- First reduction after a servo's motor; runs at about 2,850 rpm.
- Datum: the wheel's underside and axis.
- Motor pinion: brass, module 0.3, 9 teeth, 20°, shift +0.4, axis 8.4 away, teeth from Z -1.3 to 1.3. The ratio is 47 to 9.
- Fixed in its middle, from above: a steel pinion with stubs 3.51 across over 1.0 mm (module 0.3, 11 teeth, shift +0.4). It runs on the pin, so this wheel needs no bearing of its own.
- Below: a bush flange at Z -0.1. Above: another wheel at Z 1.45.
- Sideways: a fixed post 7 across, axis 11.1 away. On the motor pinion's side, a fixed tower, hollowed to a radius of 7.48 about this wheel's axis.
- Stall: 4.7 N on the teeth, 0.031 N m to the pinion.
- Grease lubricated; 50,000 a year; price is under pressure.

Little force and little height point to a plain thin disc. At 1.0 mm thick the root stress is about 4.7 / (1.0 x 0.3) x 3.8 = 60 MPa, far below what brass carries, and 0.45 mm stays free under the wheel above. Brass bar is turned, broached and hobbed, with no heat treatment to pay for.

The 47 teeth are shifted inward by 0.4 to balance the motor pinion's outward shift, so the pair keeps its 8.4 mm distance. The tips then measure 14.46 mm and pass the fixed post with about 0.37 mm to spare, and the hollowed tower, which is the nearest, with 0.25 mm. Teeth are thinned for 0.07 mm of backlash, because the axes stand in a moulding.

A disc this thin has little length for a plain press fit. Its hole is therefore toothed: the stubs' flanks drive the pinion, and 0.01 mm of press on their tips only has to keep the disc in place.

CAD program (FreeCAD, mm):

```python
"""First wheel."""

import FreeCAD as App
import Part
from FreeCAD import Vector
from math import acos, atan, cos, hypot, pi, radians, sin, sqrt, tan


class Gear:
    def __init__(self, module, teeth, shift, backlash=0):
        self.module, self.teeth, self.shift, self.backlash = module, teeth, shift, backlash


class Seat:
    def __init__(self, d, pilot_d, length):
        self.d, self.pilot_d, self.length = d, pilot_d, length


EDGE_BREAK = 0.15
PRESSURE_ANGLE, BACKLASH = 20, 0.07
FIRST_WHEEL = Gear(0.3, 47, -0.4, BACKLASH)
SMALL_PINION = Gear(0.3, 11, 0.4)


def tip_d(gear):
    return gear.module * (gear.teeth + 2 + 2 * gear.shift)


def root_d(gear):
    return gear.module * (gear.teeth - 2.5 + 2 * gear.shift)


FIRST_SEAT = Seat(3.5, 2.9, 1)
STUB_PLAY, SLOT_R = 0.02, 0.1
FIRST_FACE = FIRST_SEAT.length


def polar(r, angle):
    return Vector(r * cos(angle), r * sin(angle), 0)


def arc(a, b, c):
    return Part.Arc(a, b, c).toShape()


def base_r(gear):
    return gear.module * gear.teeth * cos(radians(PRESSURE_ANGLE)) / 2


def half_angle(gear, r):
    """Half the angle that a tooth spans at radius r; below the base circle its flanks are radial."""
    angle = radians(PRESSURE_ANGLE)
    roll = acos(min(base_r(gear) / r, 1))
    return (pi / 2 + 2 * gear.shift * tan(angle) - gear.backlash / gear.module) / gear.teeth + tan(angle) - angle - tan(roll) + roll


def toothed(gear, root, top, crown):
    """An involute outline with a tooth on +X: its flanks run from radius root to top, where the crown edges join them."""
    start = base_r(gear)
    radii = [start + (top - start) * (k / 4) ** 1.5 for k in range(5)]

    def flank(side):
        points = [polar(r, side * half_angle(gear, r)) for r in radii]
        curve = Part.BSplineCurve()
        curve.interpolate(points)
        foot = polar(root, side * half_angle(gear, root))
        return [Part.LineSegment(foot, points[0]).toShape(), curve.toShape()]

    half, pitch = half_angle(gear, root), 2 * pi / gear.teeth
    gap = arc(polar(root, half), polar(root, pitch / 2), polar(root, pitch - half))
    tooth = flank(-1) + crown + flank(1)[::-1] + [gap]
    edges = [
        edge.rotated(Vector(0, 0, 0), Vector(0, 0, 1), 360 * k / gear.teeth)
        for k in range(gear.teeth)
        for edge in tooth
    ]
    return Part.Face(Part.Wire(edges))


def gear_outline(gear):
    tip = tip_d(gear) / 2
    half = half_angle(gear, tip)
    crown = [arc(polar(tip, -half), Vector(tip, 0, 0), polar(tip, half))]
    return toothed(gear, root_d(gear) / 2, tip, crown)


def stub_hole(gear, seat):
    """The toothed hole of a wheel: its flanks pass the torque to the stubs of this pinion, and its slots end round."""
    gear = Gear(gear.module, gear.teeth, gear.shift, -STUB_PLAY)
    base, end = base_r(gear), seat.d / 2

    # The normal of an involute is tangent to the base circle, so the centre of
    # a corner arc lies on that tangent, SLOT_R inside the flank
    reach = sqrt((end - SLOT_R) ** 2 - base ** 2)
    top = hypot(base, reach + SLOT_R)
    half = half_angle(gear, top)
    turn = half - atan((reach + SLOT_R) / base) + atan(reach / base)

    def corner(side):
        centre = polar(end - SLOT_R, side * turn)
        a, b = polar(top, side * half), polar(end, side * turn)
        out = (a - centre) + (b - centre)
        return arc(a, centre + out * (SLOT_R / out.Length), b)

    slot_end = arc(polar(end, -turn), Vector(end, 0, 0), polar(end, turn))
    return toothed(gear, seat.pilot_d / 2, top, [corner(-1), slot_end, corner(1)])


def stub_mouth(seat, z):
    """The chamfer of a toothed hole, which reaches the ends of its slots, from z downward."""
    lead_in = (seat.d + EDGE_BREAK - seat.pilot_d) / 2
    return Part.makeCone(seat.pilot_d / 2, seat.pilot_d / 2 + lead_in, lead_in, Vector(0, 0, z - lead_in))


wheel = gear_outline(FIRST_WHEEL).extrude(Vector(0, 0, FIRST_FACE))
wheel = wheel.cut(stub_hole(SMALL_PINION, FIRST_SEAT).extrude(Vector(0, 0, FIRST_FACE)))
wheel = wheel.cut(stub_mouth(FIRST_SEAT, FIRST_FACE))

result = wheel
Part.show(result)
```
